Two cutter blades slide on a beam and must be held down on it along their whole length. Datum: near end plate's face at x = 0, guide line at y = 0, beam's face at z = 0; millimetres.

- Blades with their wear strips: 6 thick, and 6.07 with their running play. Blade backs y = −9 to 9; teeth beyond −9 stay free.
- Beam: y = −10 to 10.
- Far plate's face: x = −985. The part must lift off between the plates.
- Seven guide screws on y = 0, at x = −63, −213, −363, −513, −663, −813 and −938: 4.96 mm shoulders, 90° heads 7 across, flush on the soil side.
- An oiler beside each screw, 5 across and 4 long, feeds the blades' meeting plane at z = 3.035 from behind.
- The blades' back edges need shielding from soil.
- Soil may push with 200 N at mid-span.
- 100 a year; no long milled parts.

Holding the blades down and shielding their backs are jobs for two legs, so a sharp-edged S355 angle does both. It is 22 × 10 × 2.5 mm, an uncommon size whose supply must be confirmed. It is sawn to 984 mm, which leaves 0.5 mm at each end plate. The outside is painted.

The wide leg lies over the strip from y = −8 to 14 and leaves the teeth free. Its holes are 5.2 mm, with 90° countersinks 7.4 mm wide, so the screw heads sit flush and soil slides past.

The narrow leg's inner face is at y = 11.5, which is 2.5 mm behind the blades and 1.5 mm clear of the beam. It reaches 1.4 mm below the beam's face and so covers the sliding gap from behind.

The oilers press into 4.98 mm holes in this leg, 5 mm from each screw and level with the plane where the blades meet. They reach 1.5 mm through it and stop 1 mm short of the blades.

The model, in CadQuery:

```python
"""Keeper. Its outer corner runs from the origin toward -x; the wide leg, along +y, holds the blades down.

It is drawn upside down: its origin lies at x = -0.5, y = 14, z = 8.57 from the brief's datum, and its y and z run the other way.
"""

import cadquery as cq

PIN_LINE = 4  # the guide line's y, in the frame of the whole cutter bar
CUT_Z = 1  # the plane in which the blades meet, in that same frame; 3.035 from the beam's face
HUB_PRESS = 0.02
LEAD_IN = 0.5
EDGE = 0.3
OILER_D = 5
BLADE_T = 2.5
BLADE_GAP, FACE_PLAY = 0.05, 0.01  # between the blades, and under each wear strip: in all a tenth of a turn of the guide screws
GUIDE_X, GUIDE_PITCH, GUIDE_COUNT, OILER_SHIFT = -141, 150, 7, 5
LAST_GUIDE_PITCH = 125
GUIDES = [GUIDE_X - min(k * GUIDE_PITCH, (GUIDE_COUNT - 2) * GUIDE_PITCH + LAST_GUIDE_PITCH) for k in range(GUIDE_COUNT)]
GUIDE_HOLE_D = 5.2
GUIDE_HEAD_D = 7
GUIDE_RIM = 0.2
NOSE_L = 72
FLANGE_T = 6
BEAM_L = 985
KEEPER_H, KEEPER_W, KEEPER_T, KEEPER_Y, KEEPER_GAP = 22, 10, 2.5, -4, 0.5  # sharp-edged angle over the blades' front and back edge
STRIP_T = 0.5
STRIP_Z = BLADE_GAP / 2 + BLADE_T + FACE_PLAY  # from the cutting plane to each strip
BEAM_X = -NOSE_L - FLANGE_T
KEEPER_L, KEEPER_Z = BEAM_L - 2 * KEEPER_GAP, CUT_Z + STRIP_Z + STRIP_T + KEEPER_T


def seat(points, d, depth, lead_in=LEAD_IN):
    """A fitted bore with its lead-in."""
    return points.cskHole(d, d + 2 * lead_in, 90, depth)


KEEPER_HOLES = [(x - BEAM_X + KEEPER_GAP, -(KEEPER_Y + KEEPER_H - PIN_LINE)) for x in GUIDES]  # seen from below, y runs down
OILER_HOLES = [(x + OILER_SHIFT, KEEPER_Z - CUT_Z) for x, _ in KEEPER_HOLES]

keeper = (
    cq.Workplane("YZ")
    .polyline([
        (0, 0),
        (KEEPER_H, 0),
        (KEEPER_H, KEEPER_T),
        (KEEPER_T, KEEPER_T),
        (KEEPER_T, KEEPER_W),
        (0, KEEPER_W),
    ])
    .close()
    .extrude(-KEEPER_L)
    .faces("<Z")
    .workplane(origin=(0, 0, 0))
    .pushPoints(KEEPER_HOLES)
    .cskHole(GUIDE_HOLE_D, GUIDE_HEAD_D + 2 * GUIDE_RIM, 90, KEEPER_T)
)
keeper = seat(
    keeper.faces("<Y").workplane(origin=(0, 0, 0)).pushPoints(OILER_HOLES),
    OILER_D - HUB_PRESS,
    KEEPER_T,
    EDGE,
)

result = keeper
```
